- Job: end a vacuum tube in a joint that can be opened, so that an electrical feedthrough can be bolted on and replaced.
- Datum: the sealing face. "Behind" means toward the chamber.
- Mating flange: CF16, 34 mm across, six M4 screws on 27 mm. The screws reach 7.5 mm behind the face.
- Gasket: copper, 21.25 × 16 × 2 mm, in a 21.4 mm recess. Each side is bitten on 18.3 mm diameter, and the two flange faces end 0.2 mm apart.
- Tube: 16 mm outside, 14 mm bore, ending 3 mm behind the face. It is joined from the vacuum side.
- A bundle 13.5 mm across passes through.
- Room: a second 34 mm flange stands alongside, 35.4 mm from centre to centre at the backs. The chamber flange's back is 27 mm behind the face.
- 1e-10 mbar inside, air outside; bake at 250 °C; leak below 1e-9 mbar l/s, tested with helium.
- 400 a year.

The CF16 pattern sets the outline: 34 mm across, which leaves 1.4 mm to the flange alongside. The part is turned from 316L, which welds to the tube and bites copper.

The knife edge stands 0.65 mm below the face. With the faces 0.2 mm apart, the two edges are 1.5 mm apart, so each bites 0.25 mm into the 2 mm gasket.

The six holes are tapped M4 right through the 7.5 mm thickness, which uses the screws' full reach. Loose nuts would have to be held in the gap of under 20 mm before the chamber flange.

From the back, a 16.1 mm seat 4.5 mm deep locates the tube. The 14 mm bore ahead of it is flush with the tube's own, so the seam can be welded from inside and leaves no crevice open to the vacuum. Between seat and recess floor, 1.8 mm of steel remains.

Two grooves 0.7 mm deep lead helium from the rim to the gasket.

The model, in CadQuery:

```python
"""Neck flange."""

from math import radians, tan
import cadquery as cq

KNIFE_DEPTH, KNIFE_ANGLE, KNIFE_FLANK, FLOOR_DEPTH = 0.65, 20, 0.3, 1.2
LEAK_GROOVE_D = 4
NECK_D = 16
NECK_WALL = 1
NECK_SEAT_D = 16.1
MINI_D, MINI_T, MINI_EDGE, MINI_SEAT = 34, 7.5, 0.3, 4.5
MINI_RECESS_D, MINI_KNIFE_D = 21.4, 18.3
MINI_CIRCLE = 27
MINI_BOLTS = 6
MINI_THREAD = 4
MINI_GROOVE_DEPTH = 0.7


def turned(profile):
    """A solid of revolution from (radius, z) corners."""
    return cq.Workplane("XZ").polyline(profile).close().revolve(360, (0, 0, 0), (0, 1, 0))


def knife_edge(recess_d, knife_d):
    """The CF seal face from its floor outward to the foot of the recess wall."""
    fall = (recess_d - knife_d) / 2 * tan(radians(KNIFE_ANGLE))
    return [(knife_d / 2 - KNIFE_FLANK, -FLOOR_DEPTH), (knife_d / 2, -KNIFE_DEPTH), (recess_d / 2, -KNIFE_DEPTH - fall)]


def flange_rim(d, t, edge):
    return [(d / 2 - edge, 0), (d / 2, -edge), (d / 2, edge - t), (d / 2 - edge, -t)]


def leak_grooves(recess_d, d, depth):
    """Two opposed leak-test grooves from the recess to the rim."""
    return (
        cq.Workplane("YZ", origin=(recess_d / 2 - 0.5, 0, LEAK_GROOVE_D / 2 - depth))
        .circle(LEAK_GROOVE_D / 2)
        .extrude(d / 2)
        .mirror("YZ", (0, 0, 0), union=True)
    )


bore = NECK_D - 2 * NECK_WALL
seat_d = NECK_SEAT_D
hole = MINI_THREAD

flange = turned([(bore / 2, -FLOOR_DEPTH), *knife_edge(MINI_RECESS_D, MINI_KNIFE_D), (MINI_RECESS_D / 2, 0),
                 *flange_rim(MINI_D, MINI_T, MINI_EDGE), (bore / 2, -MINI_T)])
seat = cq.Workplane("XY", origin=(0, 0, -MINI_T)).circle(seat_d / 2).extrude(MINI_SEAT)
bolt_holes = (
    cq.Workplane("XY")
    .polarArray(MINI_CIRCLE / 2, 180 / MINI_BOLTS, 360, MINI_BOLTS)
    .circle(hole / 2)
    .extrude(MINI_T + 1, both=True)
)

result = (
    flange.cut(seat)
    .cut(bolt_holes)
    .cut(leak_grooves(MINI_RECESS_D, MINI_D, MINI_GROOVE_DEPTH))
)
```
